Design the fixed housing for the spindle that turns a robot's camera head. It stands on a 4 mm deck. Take the deck's top as z = 0 and the pan axis as centre.

The deck has a 42.2 mm hole and four M4 threads on a 54 mm circle at 45°. The spindle runs in two 6805 bearings (25 × 37 × 7), the lower one from z = 0, with a 39 mm spacer between them. From below, a gear hub of 28.5 mm comes up to the lower inner ring. Above the upper bearing the spindle is 28.5 mm thick, and at z = 66 it widens to a 52 mm flange that turns. A spiral circlip for a 37 mm bore, 1.5 mm thick, is the retainer in stock; it has no lugs to foul the spindle.

When someone leans on the head, the bearings take 115 N down and 14 N m. The room is dry. We build 60 a year.

Both bearing seats have to be in line, so the housing is turned from 6061-T6 with the whole 37 mm bore and the circlip's groove cut in one chucking.

The bore stops at z = 0 on a shoulder with a 33 mm opening. It holds the lower outer ring and lets the 28.5 mm hub turn freely. The bearing stack is 53 mm. The groove starts at 53.2 and is 39 mm across and 1.6 wide. When the spindle is lifted, the 1.5 mm circlip bears on the groove's upper wall at 54.8, which leaves 54.8 − 1.5 − 53 = 0.3 mm of play.

The bearings' centres are 46 mm apart, so 14 N m puts 14/0.046 = 304 N on each. A barrel of 44 mm gives a 3.5 mm wall, or 2.5 mm behind the groove. It ends at z = 58, 8 mm under the turning flange.

The foot is 64 mm across and 6 mm thick, with room for M4 cap heads beside the barrel. A 41.9 mm spigot centres it in the deck, so the screws only clamp.

The part in build123d (millimetres):

```python
"""Pan housing."""

import math
from build123d import *

DECK_T = 4
END_PLAY = 0.2  # from the bearings to the groove; the circlip's 0.1 in the groove adds to it
PAN_BEARING_D = 37
PAN_BEARING_W = 7
PAN_BEARING_GAP = 39
PAN_STACK = 2 * PAN_BEARING_W + PAN_BEARING_GAP
CLIP_Z, CLIP_GROOVE = PAN_STACK + END_PLAY, (39, 1.6)  # groove to DIN 472, 37 x 1.5
PAN_SPIGOT, PAN_FLANGE, PAN_PCD = 42, 6, 54
CLEAR = {3: 3.4, 4: 4.5, 5: 5.5, 8: 9}  # clearance holes, ISO 273


def corners(points):
    """A flat face from corners (x, y) or (x, y, radius)."""
    spots, edges, turns = [Vector(p[0], p[1]) for p in points], [], []
    for k, (p, given) in enumerate(zip(spots, points)):
        a, b = (spots[k - 1] - p).normalized(), (spots[(k + 1) % len(spots)] - p).normalized()
        radius, half = (given[2] if len(given) > 2 else 0), math.radians(a.get_angle(b) / 2)
        reach = radius / math.tan(half)
        turns.append((p + a * reach, p + (a + b).normalized() * (radius / math.sin(half) - radius), p + b * reach) if radius else (p, None, p))
    for before, (start, middle, end) in zip([turns[-1], *turns], turns):
        if (start - before[2]).length > 1e-6:
            edges.append(Edge.make_line(before[2], start))
        if middle is not None:
            edges.append(Edge.make_three_point_arc(start, middle, end))
    face = Face(Wire(edges))
    return face if face.normal_at().Z > 0 else -face


def peg(plane, d, start, end):
    return Solid.make_cylinder(d / 2, end - start, plane.offset(start))


def broken(profile):
    """The corners of a turned section (radius, z), with a chamfer wherever its size stands third."""
    spots, points = [Vector(p[:2]) for p in profile], []
    for k, (p, given) in enumerate(zip(spots, profile)):
        points += [p + (q - p).normalized() * given[2] for q in (spots[k - 1], spots[(k + 1) % len(spots)])] if len(given) > 2 else [p]
    return [(p.X, p.Y) for p in points]


def turned(profile):
    return Solid.revolve(Plane.XZ * corners(broken(profile)), 360, Axis.Z)


PAN_HOUSING = [(16.5, -DECK_T, 0.3), (PAN_SPIGOT / 2 - 0.05, -DECK_T, 0.5), (PAN_SPIGOT / 2 - 0.05, 0), (32, 0, 0.3), (32, PAN_FLANGE, 0.5), (22, PAN_FLANGE),
               (22, PAN_STACK + 5, 0.5), (PAN_BEARING_D / 2, PAN_STACK + 5, 0.5), (PAN_BEARING_D / 2, 0), (16.5, 0)]

with BuildPart() as housing:
    add(turned(PAN_HOUSING))
    add(peg(Plane.XY, CLIP_GROOVE[0], CLIP_Z, CLIP_Z + CLIP_GROOVE[1]), mode=Mode.SUBTRACT)
    with PolarLocations(PAN_PCD / 2, 4, 45):
        Hole(CLEAR[4] / 2)

result = housing.part
```
